A small roller holds up the top run of a mower's rubber track, and it needs a stub to turn on. The stub stands out from one side of a 4.76 mm steel plate with a 9 mm hole; take the plate's outer face as zero.

The roller is 28 mm wide and lies from 8 to 36 mm out. It has a 15 x 32 x 9 mm bearing flush with each side, and both inner rings should sit tight on the stub. The roller must come off from outside for service, with the plate in place.

The top run weighs about 110 N. Allow five times that for bouncing, 0.55 kN, at the roller's middle. Grass, water and dust are always present. We use 600 a year.

Everything here is round and on one axis, so I turn it from 25.4 mm free-cutting bar and zinc plate it against the wet.

The foot keeps the bar's full diameter for 6 mm. The load's moment at the plate is 0.55 kN x 22 mm = 12 N m, and over the foot's 12.7 mm radius that asks about 0.95 kN of the bolt, which is little for an M8. A 19 mm shoulder then reaches to 8 mm and meets only the inner ring, clear of the seal.

The journal is 15.01 mm over the zinc, a light press fit. Zinc 8 µm thick adds 0.016 mm to the diameter, so I turn the journal to 14.994 mm before plating. With its 8 mm bore it carries 25 MPa at the shoulder. The bore runs right through for an M8 thread, so one bolt holds the stub from behind the plate and another keeps the roller on from outside. That one must be a flange bolt: its 18 mm flange overlaps the inner ring, while a plain 13 mm head would slip through the bearing. The stub ends 0.2 mm beyond the outer bearing, so the end bolt seats on the stub and doesn't squeeze the bearings.

The part in CadQuery (millimetres):

```python
"""Carrier axle."""

import cadquery as cq

CARRIER_W = 28
CARRIER_GAP = 8
BEARINGS = {"Roller": (20, 47, 14), "Idler": (25, 52, 15), "Carrier": (15, 32, 9)}  # 6204, 6205, 6002
AXLE_GRIP = 0.01
BOSS_D = 25.4

length = CARRIER_GAP + CARRIER_W + 0.2
result = (
    cq.Workplane("XY")
    .circle((BEARINGS["Carrier"][0] + AXLE_GRIP) / 2)
    .extrude(length)
    .faces(">Z")
    .edges()
    .chamfer(0.5)
    .union(cq.Workplane("XY").circle(BOSS_D / 2).extrude(CARRIER_GAP - 2))
    .union(cq.Workplane("XY").circle(9.5).extrude(CARRIER_GAP))
    .cut(cq.Workplane("XY").circle(4).extrude(length))
)
```
